Two of these arms work side by side at each wheel of a robot. They turn the push of a strut into the stroke of a shock absorber.

Pin centres, in millimetres from the fixed pivot (x toward the wheel, y up):

| Pin | x | y |
|---|---|---|
| Shock | -71 | -2 |
| Fixed pivot | 0 | 0 |
| Strut | 99 | 24 |

- All three pins are M8 bolts that clamp the arm against the end of a sleeve or spacer, up to 17 mm across.
- At full stroke the shock pushes up on its pin with 745 N for each arm. The strut pushes up on the pin at the other end and balances it.
- The arm moves through about 19 degrees, with open space round it.
- Mass should be low, as the robot is over-weight-prone.
- Outdoor use; 160 a year.

The three pins lie in one plane, so a flat plate does the job: 2.66 mm S235, laser-cut, tumbled and powder-coated.

The bending moment is greatest at the fixed pivot: 745 N x 71 mm = 53 N m. The arm is therefore widest there, with a 17 mm radius, and tapers to 10.5 mm radii at the end pins, which still back a 17 mm spacer fully. With the 8.2 mm hole taken out, the hub section has about 505 mm³, giving 105 MPa.

Five round windows along the middle of the arms save about 10 g. They lie near the neutral line, where the metal does little in bending. The largest, 13 mm, is 27 mm along the strut's arm; stress there is about 100 MPa, so it is no worse than the hub.

All pin holes are 8.2 mm, close on the M8 bolts, so the linkage has little slack.

The part in CadQuery (millimetres):

```python
"""Rocker."""

from math import acos, atan2, cos, degrees, hypot, radians, sin
import cadquery as cq


def step(start, length, angle):
    """The point that lies length away from start, at angle."""
    return (start[0] + length * cos(radians(angle)), start[1] + length * sin(radians(angle)))


def heading(a, b):
    return degrees(atan2(b[1] - a[1], b[0] - a[0]))


def less(a, b):
    return (a[0] - b[0], a[1] - b[1])


SHEET = 2.66
ROCKER_PIVOT, ROCKER_REAR, ROCKER_FRONT = (454, 642), (553, 666), (383, 640)
ROCKER_END_R = 10.5
ROCKER_HUB_R = 17
PIN_HOLE = 8.2
ROCKER_WINDOWS = ((-42, 9), (-24, 12), (27, 13), (48, 11), (68, 9))  # along the arm, diameter

front, rear = less(ROCKER_FRONT, ROCKER_PIVOT), less(ROCKER_REAR, ROCKER_PIVOT)
front_way, rear_way = heading((0, 0), front) % 360, heading((0, 0), rear)
front_flare, rear_flare = (degrees(acos((ROCKER_HUB_R - ROCKER_END_R) / hypot(*end))) for end in (front, rear))

# directions in which the arms' straight edges touch the hub and end circles
front_top, front_bottom = front_way - front_flare, front_way + front_flare
rear_top, rear_bottom = rear_way + rear_flare, rear_way - rear_flare

# the two top edges meet just outside the hub circle
crotch = step((0, 0), ROCKER_HUB_R / cos(radians((rear_top - front_top) / 2)), (rear_top + front_top) / 2)

rocker = (
    cq.Workplane("XY")
    .moveTo(*step((0, 0), ROCKER_HUB_R, front_bottom))
    .threePointArc(
        step((0, 0), ROCKER_HUB_R, (front_bottom + rear_bottom) / 2 + 180),
        step((0, 0), ROCKER_HUB_R, rear_bottom),
    )
    .lineTo(*step(rear, ROCKER_END_R, rear_bottom))
    .threePointArc(step(rear, ROCKER_END_R, rear_way), step(rear, ROCKER_END_R, rear_top))
    .lineTo(*crotch)
    .lineTo(*step(front, ROCKER_END_R, front_top))
    .threePointArc(step(front, ROCKER_END_R, front_way), step(front, ROCKER_END_R, front_bottom))
    .close()
    .extrude(SHEET)
    .faces(">Z")
    .workplane(origin=(0, 0, 0))
    .pushPoints([front, (0, 0), rear])
    .hole(PIN_HOLE)
)
for along_arm, d in ROCKER_WINDOWS:
    window = step((0, 0), abs(along_arm), rear_way if along_arm > 0 else front_way)
    rocker = rocker.faces(">Z").workplane(origin=(0, 0, 0)).pushPoints([window]).hole(d)

result = rocker
```
